Upper housing of a palm-sized clicker with four rocking keys. Sizes in mm from the centre of the toy's underside, z up.

- Keys pivot about x at x ±9, y ±12.75, z 9.6, swinging 22° each way. Each is 13.6 wide, 14.1 over its thrust faces; inside the case its ends sweep an 11.4 radius.
- Steel pins, 2 in diameter, reach 8.75 either side of a key's centre. Keys enter from below, pins fitted; springs lift each with 6 N.
- The floor meets the case at z 3.2. Its edge there is four merged rounded rectangles, 20.9 x 28.3, on the key centres, flaring 23° outward.
- Floor posts, 4.7 wide, stand on the pivot lines at |x| 0 to 1.8 and 16.2 to 18, up to z 9, narrowing at 45° from z 8.1.
- Two 1.7 thread-forming screws rise at x 0, y ±17.5 to z 10.2.
- Finger faces dip to z 14.5; stay below.
- Pocket use to 45 °C, colours to order, 200 a year.

Colours to order and 200 a year point to printed PLA. The case prints rim up on its joint face, so the wells and slots must close without support.

Each well is 14.4 mm wide, 0.15 mm clear of each thrust face. Its ends are arcs of 11.7 mm about the pivot, closing to a 22.5 mm long mouth.

The pins come up slots 5 mm wide, which clear the floor's posts by 0.15 mm a side. Their 45° shoulders lead each pin to an arch of 1.15 mm radius, for 0.3 mm of play. The lasting 3 N a pin is only about 1 MPa there, so creep is no worry. The slots end 0.4 mm beyond the pins and leave 1.2 mm of outer wall; in the 3.6 mm middle wall they run through.

That middle wall also takes the screws, in 1.35 mm pilots drilled to size and 8 mm deep. Outside, the wall bulges to a waist at z 7.4, so the floor's seam is tucked under it.

CAD program (CadQuery, mm):

```python
"""Case."""

import math

import cadquery as cq

PITCH_X, PITCH_Y = 18, 25.5
POD_W, POD_L, POD_R = 22.6, 30, 6.8
HEIGHT, WAIST_Z = 13.4, 7.4
RIM_INSET, RIM_R = 3, 1
FOOT_INSET = 3
FLOOR_T = 3.2
WELL_W, WELL_L, WELL_R = 14.4, 22.5, 2.4
WELL_ARC = 11.7  # under the rim a well's ends are arcs about the pivot
PIVOT_Z = 9.6
PIN_D = 2
PIN_PLAY = 0.3
SLOT_W = 5
POST_GAP = 0.15
SCREW_PITCH = 35
PILOT_D = 1.35
PILOT_L = 8
DROP = PIVOT_Z - FLOOR_T  # pivot to floor
SEAT_R = (PIN_D + PIN_PLAY) / 2
SLOT_END = PITCH_X / 2 + POST_GAP  # clear of the pins' ends; two neighbours share their inner slot and post


def rounded_block(width, length, height, radius):
    return cq.Workplane("XY").rect(width, length).extrude(height).edges("|Z").fillet(radius)


def at_pods(part, z=0):
    """A copy of the part at each pod's centre."""
    shape = part.val()
    return (
        cq.Workplane("XY", origin=(0, 0, z))
        .rarray(PITCH_X, PITCH_Y, 2, 2)
        .eachpoint(lambda loc: shape.moved(loc))
    )


def housing():
    """The solid outer form that case and floor share."""
    x, y = POD_W / 2, POD_L / 2
    plan = (
        cq.Workplane("XY")
        .moveTo(x, POD_R - y)
        .lineTo(x, y - POD_R)
        .tangentArcPoint((x - POD_R, y), relative=False)
        .lineTo(POD_R - x, y)
        .tangentArcPoint((-x, y - POD_R), relative=False)
        .lineTo(-x, POD_R - y)
        .tangentArcPoint((POD_R - x, -y), relative=False)
        .lineTo(x - POD_R, -y)
        .tangentArcPoint((x, POD_R - y), relative=False)
        .close()
    )

    # Shoulder and belly are both upright at the waist; the rim's round is tangent to shoulder and top
    inner = x - POD_R / 2
    rise = HEIGHT - WAIST_Z
    shoulder_r = (RIM_INSET**2 + rise**2) / (2 * RIM_INSET)
    belly_r = (FOOT_INSET**2 + WAIST_Z**2) / (2 * FOOT_INSET)
    shoulder_x = x - shoulder_r
    rim_dx = math.sqrt((shoulder_r - RIM_R) ** 2 - (rise - RIM_R) ** 2)
    reach = shoulder_r / (shoulder_r - RIM_R)
    wall = (
        cq.Workplane("XZ", origin=(0, POD_R - y, 0))
        .moveTo(inner, HEIGHT)
        .lineTo(shoulder_x + rim_dx, HEIGHT)
        .radiusArc((shoulder_x + rim_dx * reach, WAIST_Z + (rise - RIM_R) * reach), RIM_R)
        .radiusArc((x, WAIST_Z), shoulder_r)
        .radiusArc((x - FOOT_INSET, 0), belly_r)
        .lineTo(inner, 0)
        .close()
        .sweep(plan, transition="transformed")
    )
    pod = wall.union(rounded_block(POD_W - POD_R, POD_L - POD_R, HEIGHT, POD_R / 2))

    # The underside is one flat face and the middle dip is blind
    return (
        cq.Workplane("XY")
        .box(
            PITCH_X + POD_W - 2 * POD_R,
            PITCH_Y + POD_L - 2 * POD_R,
            WAIST_Z,
            centered=(True, True, False),
        )
        .union(at_pods(pod))
    )


def slot():
    """A slot in the well's wall, whose 45 degree shoulders lead a pivot pin to its arch."""
    half, shoulder = SLOT_W / 2, SEAT_R - SLOT_W / 2
    return (
        cq.Workplane("YZ", origin=(-SLOT_END, 0, 0))
        .moveTo(-half, -DROP)
        .lineTo(half, -DROP)
        .lineTo(half, shoulder)
        .lineTo(SEAT_R, 0)
        .threePointArc((0, SEAT_R), (-SEAT_R, 0))
        .lineTo(-half, shoulder)
        .close()
        .extrude(2 * SLOT_END)
    )


# The well and its slots are open downward, where the key goes in
well = (
    cq.Workplane("YZ", origin=(-WELL_W / 2, 0, 0))
    .circle(WELL_ARC)
    .extrude(WELL_W)
    .edges("%CIRCLE")
    .fillet(WELL_R)
    .intersect(
        cq.Workplane("XY").box(2 * WELL_W, 4 * WELL_ARC, 2 * WELL_ARC, centered=(True, True, False))
    )
    .union(rounded_block(WELL_W, WELL_L, HEIGHT, WELL_R))
    .union(rounded_block(WELL_W, 2 * WELL_ARC, -DROP, WELL_R))
    .union(slot())
)

floor = cq.Workplane("XY").box(
    PITCH_X + 2 * POD_W, PITCH_Y + 2 * POD_L, FLOOR_T, centered=(True, True, False)
)
pilots = (
    cq.Workplane("XY", origin=(0, 0, FLOOR_T))
    .pushPoints([(0, -SCREW_PITCH / 2), (0, SCREW_PITCH / 2)])
    .circle(PILOT_D / 2)
    .extrude(PILOT_L)
)
case = housing().cut(floor).cut(at_pods(well, PIVOT_Z)).cut(pilots)

result = case
```
